Background: in a keyless drill chuck, three jaws slide forward inside a cone and are wedged inward onto the drill. This part is that cone and also the front hand grip. Zero is its rear face.

1. It mounts on a sleeve with a 48.5 mm shoulder at zero, a ground 45.48 mm spigot from 2.5 to 6.7 mm, and an M45 x 1 male thread from 9.7 to 17.3 mm.
2. The jaws' backs, rounded to 11 mm radius, follow a cone of 20° a side that measures 22.5 mm across at 56 mm.
3. Fully open, the jaws reach 22.2 mm from the axis and back to 20 mm. Closed, they pass out through the front.
4. Worst load: 17.7 kN of forward thrust, with 12.3 kN outward from each jaw. On a 16 mm shank they bear from 27.8 to 46.8 mm.
5. Hands apply up to 6 N·m, sometimes oily.
6. Largest diameter 55 mm; 10,000 a year.

Jaws slide on the cone under heavy load, so its surface must be hard and its core tough. I turn and knurl the hood from 16MnCr5 bar and case-harden it. The cone and the 45.5 mm spigot seat are ground in one holding, since any error between them shows as run-out.

A 45.2 mm bore gives the open jaws 0.4 mm of room. The knurl at 50 mm leaves about 2 mm of wall there: 17.7 kN / 304 mm² = 58 MPa. Where the jaws press outward, the wall grows from 2.7 mm at the rear to over 5 mm. The mean hoop stress is 3 × 12.3 kN / 2π over 93 mm², or 63 MPa, before bending between the jaws. That bending is the larger part: a ring pushed outward at three points takes 0.19 × 12.3 kN × 20 mm = 47 N·m at each jaw. If only the 19 mm of wall under the jaws resisted, with a section modulus of 74 mm³, it would see 635 MPa, more than the core's yield of about 600 MPa. With the wall out to the nose the modulus is 115 mm³ and the stress 410 MPa, which holds, but how far the nose helps is an estimate. So before release a hardened hood must take 12.3 kN from each jaw without lasting spread.

The knurl stands 0.75 mm above the band in front of it, so this can be ground. At the nose the cone ends in a short 23 mm cylinder instead of a sharp edge.

CAD program (CadQuery, mm):

```python
"""Hood. Z runs along its axis toward the nose; the rear face, the brief's zero, lies at z = 45."""

from math import ceil, cos, radians, sin, tan
import cadquery as cq

LENGTH = 101
RELIEF = 0.3
RAMP = 0.3
KNURL_TEETH, KNURL_ROW, KNURL_DEPTH = 130, 1.1, 0.35  # diamond knurl, 30 degrees: teeth round, row to row, depth
BAND_D = 48.5
SEAM_Z = 45
SPIGOT_D = 45.5
SPIGOT_Z = 52
SPIGOT_LEAD = 0.3
HOOD_THREAD = 45
NECKING_W = 2
KNURL_D, KNURL_Z = 50, 71
TAPER_Z = 80.5
NOSE_D, MOUTH_D = 33, 23
CONE_ANGLE = 20  # a side
CONE_D = 22.5  # of the inner cone, in the plane of the nose
ROOM_D, ROOM_Z = 45.2, 64.5  # room for the open jaws
HOOD_THREAD_Z = SPIGOT_Z + NECKING_W
SLOPE = tan(radians(CONE_ANGLE))


def cone_z(d):
    return LENGTH - (d - CONE_D) / 2 / SLOPE


def knurl_grooves(d, z0, z1):
    """What the knurling wheels press out of a diameter: a sleeve lined with rows of four-sided pits."""
    rows = ceil((z1 - z0) / KNURL_ROW)

    def node(i, j):
        r, a = d / 2 - (KNURL_DEPTH if (i + j) % 2 == 1 else 0.01), radians(180 * i / KNURL_TEETH)
        return r * cos(a), r * sin(a), z0 + j * KNURL_ROW

    def flank(i, j, side, k):
        corners = [node(i, j), node(i + side, j), node(i, j + k)]
        return cq.Face.makeFromWires(cq.Wire.makePolygon(corners, close=True))

    flanks = [
        flank(2 * tooth + j % 2, j, side, k)
        for tooth in range(KNURL_TEETH)
        for j in range(rows + 1)
        for side in (-1, 1)
        for k in (-1, 1)
        if 0 <= j + k <= rows
    ]
    outside = cq.Workplane("XY", origin=(0, 0, z0)).circle(d / 2 + 1).extrude(rows * KNURL_ROW)
    ends = [
        cq.Face.makeFromWires(
            outside.faces(end).val().outerWire(),
            [cq.Wire.makePolygon([node(i, j) for i in range(2 * KNURL_TEETH)], close=True)],
        )
        for end, j in (("<Z", 0), (">Z", rows))
    ]
    wall = outside.faces("%CYLINDER").val()
    return cq.Solid.makeSolid(cq.Shell.makeShell([*flanks, *ends, wall]))


rise, seat, run_out = (KNURL_D - BAND_D) / 2, SPIGOT_D / 2, SPIGOT_D / 2 + RELIEF
hood = (
    cq.Workplane("XZ")
    .polyline([
        (BAND_D / 2, SEAM_Z), (KNURL_D / 2, SEAM_Z + rise), (KNURL_D / 2, KNURL_Z),
        (BAND_D / 2, KNURL_Z + rise), (BAND_D / 2, TAPER_Z), (NOSE_D / 2, LENGTH),
        (MOUTH_D / 2, LENGTH), (MOUTH_D / 2, cone_z(MOUTH_D)), (ROOM_D / 2, cone_z(ROOM_D)),
        (ROOM_D / 2, ROOM_Z), (HOOD_THREAD / 2, ROOM_Z - (ROOM_D - HOOD_THREAD) / 2 / RAMP),
        (HOOD_THREAD / 2, HOOD_THREAD_Z), (run_out, HOOD_THREAD_Z - (run_out - HOOD_THREAD / 2)), (run_out, SPIGOT_Z + RELIEF / RAMP),
        (seat, SPIGOT_Z), (seat, SEAM_Z + SPIGOT_LEAD), (seat + SPIGOT_LEAD, SEAM_Z),
    ])
    .close()
    .revolve(360, (0, 0, 0), (0, 1, 0))
    .cut(knurl_grooves(KNURL_D, SEAM_Z, KNURL_Z + rise), clean=False)
)

result = hood
```
